A cleaning robot scrapes along walls and pillars at up to 1 m/s, and this part protects the front corner of a plastic cover that is on the left as seen from the front, below a slot through which a scanner looks out. Positions are from the mid-plane and ahead of the drive axle: at the cover's flat top, the front wall runs from 140, 374 mm to 200, 362 mm and turns back along the side with an 18 mm radius; 40 mm lower, those points are 106, 390 and 201, 365, with a 20 mm radius. A 10 mm steel post rises through the top at 181, 350. The scanner needs everything higher than 5 mm above the top kept clear, and the part may stand out 5 mm from the walls. It gets wet, and 1,000 are made a year.

The corner must take scrapes without marking walls, so the guard is rubber of a non-marking grade, filled with silica; the usual carbon black would leave dark streaks. EPDM stands water and ageing. It is compression moulded, which suits a thick, simple cap at this volume.

It is a 3 mm skin that follows the cover 40 mm down from the top edge and folds over it as a 3 mm lip. The lip protects the edge itself and stays 2 mm under the scanner's view. Inside, only 0.03 mm is left to the cover, so the guard can be bonded over its whole face.

It starts 150 mm from the mid-plane and ends 325 mm ahead of the axle, so it wraps the whole bend. Its side edges lean in by 14 degrees toward the bottom. The lip's 9.7 mm hole grips the 10 mm post, which keeps water out of the cover.

The model, in CadQuery:

```python
"""Lower guard left.

The front is toward -y, and the left, as seen from the front, toward -x; the origin lies on the floor under the middle of the drive axle.
The cover's flat top is at z = 272.
"""

from math import cos, radians, tan
import cadquery as cq


def both(*half):
    """A whole outline, anticlockwise, from the corners (x, y, radius) of its +x half."""
    return [*half, *((-x, y, r) for x, y, r in reversed(half) if x)]


def oblong(x0, x1, y0, y1, r):
    return [(x1, y0, r), (x1, y1, r), (x0, y1, r), (x0, y0, r)]


WAIST_Z, SLOT_Z, SLOT_TOP = 190, 272, 320
WAIST = [(WAIST_Z, both((70, -406, 260), (202, -369, 22), (202, 0, 150), (175, 149, 26))),
         (SLOT_Z, both((140, -374, 40), (200, -362, 18), (200, 0, 150), (173, 146, 24)))]
POST, POST_D = (-181, -350), 10
GUARD_T, GUARD_H, GUARD_X, GUARD_Y = 3, 40, 150, -325


def directions(corners):
    """Each corner with the directions of the sides before and after it."""
    for a, (x, y, r), b in zip(corners[-1:] + corners[:-1], corners, corners[1:] + corners[:1]):
        yield x, y, r, cq.Vector(x - a[0], y - a[1]).normalized(), cq.Vector(b[0] - x, b[1] - y).normalized()


def inset(corners, by):
    """The outline moved inward; its corner radii follow."""
    moved = []
    for x, y, r, p, q in directions(corners):
        shift = cq.Vector(-p.y - q.y, p.x + q.x) * (by / (1 + p.dot(q)))
        moved.append((x + shift.x, y + shift.y, r - by))
    return moved


def outline(corners, z):
    """A wire of straight sides and round corners at height z."""
    sketch = cq.Workplane("XY", origin=(0, 0, z))
    for i, (x, y, r, p, q) in enumerate(directions(corners)):
        at, half = cq.Vector(x, y), p.getAngle(q) / 2
        start = at - p * (r * tan(half))
        middle = at + (q - p).normalized() * (r * (1 / cos(half) - 1))
        end = at + q * (r * tan(half))
        sketch = sketch.lineTo(start.x, start.y) if i else sketch.moveTo(start.x, start.y)
        sketch = sketch.threePointArc((middle.x, middle.y), (end.x, end.y))
    return sketch.close().val()


def lofted(rows):
    return cq.Workplane(obj=cq.Solid.makeLoft([outline(corners, z) for z, corners in rows], True))


def drafted(corners, z0, z1, draft):
    """A body that narrows from z0 to z1."""
    return lofted([(z0, corners), (z1, inset(corners, abs(z1 - z0) * tan(radians(draft))))])


def grown_cover(grown):
    """The cover beside the lidar slot, grown outward."""
    (low_z, low), (high_z, high) = WAIST
    rows = []
    for z in (SLOT_Z - GUARD_H, SLOT_Z + grown):
        t = (z - low_z) / (high_z - low_z)
        corners = [tuple(p + (q - p) * t for p, q in zip(a, b)) for a, b in zip(low, high)]
        rows.append((z, inset(corners, -grown)))
    return lofted(rows)


lip, rim = SLOT_Z + GUARD_T + 1, SLOT_Z - GUARD_H - 1

post_hole = (
    cq.Workplane("XY", origin=(0, 0, SLOT_Z))
    .moveTo(*POST)
    .circle((POST_D - 0.3) / 2)
    .extrude(SLOT_TOP - SLOT_Z)
)

result = (
    grown_cover(GUARD_T)
    .intersect(drafted(oblong(-260, -GUARD_X, -440, GUARD_Y, 14), lip, rim, 14))
    .cut(grown_cover(0.03))
    .cut(post_hole)
)
```
